- Two of these hold a drone's satellite aerials well apart, so that the aircraft can tell its heading.
- Datum: the hub's centre line at the level of its top plate; x runs outward, z up.
- A clamp with a 12.05 mm bore holds the mast level, from x = 126 to 146 at z = 8.
- The aerial stands upright at x = 345 with its underside at z = 100. Its socket is 12.1 mm across and 19 deep.
- A 3 mm cable runs from the aerial to the hub, protected all the way to the clamp.
- A hatch that lifts off reaches out to x = 105.
- The aerial weighs 40 g, but people knock it: allow 50 N downward.
- Outdoors; 200 a year.

A bent tube carries the aerial and hides its cable in one piece, with nothing to weld. It is 12 × 1.5 mm in 6061-T6, which fits clamp and socket directly. The 9 mm bore passes the 3 mm cable easily.

The tube starts at x = 118, clear of the hatch. It runs level through the clamp, climbs at 27° from x = 196 and turns upright at x = 345. The last bend ends at about z = 99, just below the aerial, so the whole socket sits on straight tube.

A 50 N push on the aerial acts 199 mm beyond the clamp. That is 10 N m on a section modulus of 116 mm³, or 86 MPa, well under the alloy's yield of about 240.

Both bends have a 24 mm radius, so one former serves. That is too tight for the T6 temper, since the outer skin stretches by 6 / 24 = 25% and T6 breaks at about 10%. So the tube must be bent in the softer T4 and then aged to T6. T4 has little to spare either: the first pieces must be checked for cracks. Anodising follows ageing.

The model, in CadQuery:

```python
"""Aerial mast. Here z counts from the ground, 803 below the brief's datum."""

import math
import cadquery as cq

HUB_PLATE_T = 4
HUB_Z, HUB_H = 768, 62  # middle and clear height
HUB_TOP = HUB_Z + HUB_H / 2 + HUB_PLATE_T
MAST_D, MAST_WALL, MAST_BEND, MAST_RISE = 12, 1.5, 24, 27
MAST_CLAMP_H = 16
MAST_X = 118
MAST_KNEE = 196
AERIAL_X = 345
MAST_Z = HUB_TOP + MAST_CLAMP_H / 2
MAST_ELBOW = MAST_Z + (AERIAL_X - MAST_KNEE) * math.tan(math.radians(MAST_RISE))
MAST_TOP = 922

# each bend starts and ends this far from its corner
rise = math.radians(MAST_RISE)
knee = MAST_BEND * math.tan(rise / 2)
elbow = MAST_BEND * math.tan((math.pi / 2 - rise) / 2)

path = (
    cq.Workplane("XZ")
    .moveTo(MAST_X, MAST_Z)
    .lineTo(MAST_KNEE - knee, MAST_Z)
    .tangentArcPoint(
        (MAST_KNEE + knee * math.cos(rise), MAST_Z + knee * math.sin(rise)), relative=False
    )
    .lineTo(AERIAL_X - elbow * math.cos(rise), MAST_ELBOW - elbow * math.sin(rise))
    .tangentArcPoint((AERIAL_X, MAST_ELBOW + elbow), relative=False)
    .lineTo(AERIAL_X, MAST_TOP)
)

result = (
    cq.Workplane("YZ", origin=(MAST_X, 0, MAST_Z))
    .circle(MAST_D / 2)
    .circle(MAST_D / 2 - MAST_WALL)
    .sweep(path)
)
```
